- Carries three bare copper bars through a motor's aluminium wall and keeps them apart. Datum: motor axis.
- Wall: outer flat 62 mm from the axis, inner bore radius 57. A notch 42 mm wide and 17 deep is open at the top, where the motor's end shield closes it.
- Bars: 8 x 3 mm, passing radially at 13 mm pitch, 8 to 8.5 mm above the notch's floor. The outer two lean 8° either way.
- End winding: its top lies 3 mm below the notch's floor, and it may reach 140 °C before the motor trips.
- 48 V, 62 A per bar, 124 A at peak. No contact force from the terminals.
- Joint sealed with liquid sealant.
- 400 a year.

The open notch and the shield above it can hold the block without screws. In plan it is an H: a 50 mm wide head outside, a 41.8 mm neck in the notch and a 50 mm rib behind the wall. It drops in from above. Head and rib stop it moving in or out, the notch stops it sideways, and the shield keeps it down.

The neck is 11 mm long because the bore curves away: 25 mm off centre, the wall is 62 - 51.2 = 10.8 mm thick. The block is 16.8 ±0.1 mm high. It must not stand proud, or the shield rests on it instead of on the wall: at the notch's own 17 mm, a block milled 0.1 high would hold the shield off by as much. The motor housing's designer is asked for a depth of 17 +0.1/0 for the notch and for the ledge under the block's head. Sealant fills the gap of 0.1 to 0.4 mm.

Three slots, 11.2 x 3.2 mm, follow the bars' lean and leave webs of about 1.8 mm between them. The copper edges stay some 5 mm apart.

Phenolic laminate insulates and mills cleanly; how long it lasts 3 mm from a winding at 140 °C is to be tested. A mould would not pay at 400 a year. The slots run through 25 mm and are milled from both ends.

The part in CadQuery (millimetres):

```python
"""Lead block. z points away from the motor, y upward.

The origin is the middle of the notch's floor at the wall's outer flat, 62 mm from the motor axis.
"""

from math import asin, degrees
import cadquery as cq


def with_mirror(half):
    """An outline that is symmetric about its first axis, from one half."""
    return half + [(x, -y) for x, y in reversed(half)]


WHEEL_D = 230
AXLE_Z = WHEEL_D / 2
HEAD_TOP = 154
LID_Z = AXLE_Z + HEAD_TOP
LID_T = 9.5
RING_W = 14.5
RING_Z = LID_Z + LID_T
SLEW_Z = RING_Z + RING_W
SLEW_H = 28
GUARD_T = 1
CARRIER_Z = SLEW_Z + SLEW_H + GUARD_T
FLOOR = 21
MOTOR_SINK = 4
MOTOR_Z = CARRIER_Z + FLOOR - MOTOR_SINK
MOTOR_L = 122
SHIELD_Z = MOTOR_Z + MOTOR_L
BLOCK_Z = 382
TERMINAL_PITCH, TERMINAL_Z, BAR_PITCH = 21, 12.5, 13  # M6
LEAD_BLOCK, NOTCH_W, LEAD_NECK = (10, 50, 17), 42, 11
LEAD_PLAY = 0.2  # under the end shield: the notch is 17 +0.1/0 deep, the block 16.8 +/-0.1 high
PHASE_W = 8
PHASE_T = 3
PHASE_DROP = 58
PHASE_FAN = degrees(asin((TERMINAL_PITCH - BAR_PITCH) / PHASE_DROP))


def lead_block_plan():
    """Seen from above: head, neck in the housing's notch, and a rib behind the wall."""
    head, neck = LEAD_BLOCK[1] / 2, NOTCH_W / 2 - 0.1
    return [(LEAD_BLOCK[0], head), (0, head), (0, neck), (-LEAD_NECK, neck), (-LEAD_NECK, head), (-LEAD_NECK - 4, head)]


def phase_slot(k):
    """The three bars fan out from the lead block to the terminals; k is -1, 0 or 1."""
    return (
        cq.Workplane("XY")
        .box(PHASE_W + 3.2, PHASE_T + 0.2, 4 * LEAD_NECK)
        .edges("|Z")
        .fillet(1.55)
        .translate((0, PHASE_DROP, 0))
        .rotate((0, 0, 0), (0, 0, 1), k * PHASE_FAN)
        .translate((k * TERMINAL_PITCH, BLOCK_Z + TERMINAL_Z - (SHIELD_Z - LEAD_BLOCK[2]), 0))
    )


block = (
    cq.Workplane("ZX")
    .polyline(with_mirror(lead_block_plan()))
    .close()
    .extrude(LEAD_BLOCK[2] - LEAD_PLAY)
)
for k in (-1, 0, 1):
    block = block.cut(phase_slot(k))

result = block
```
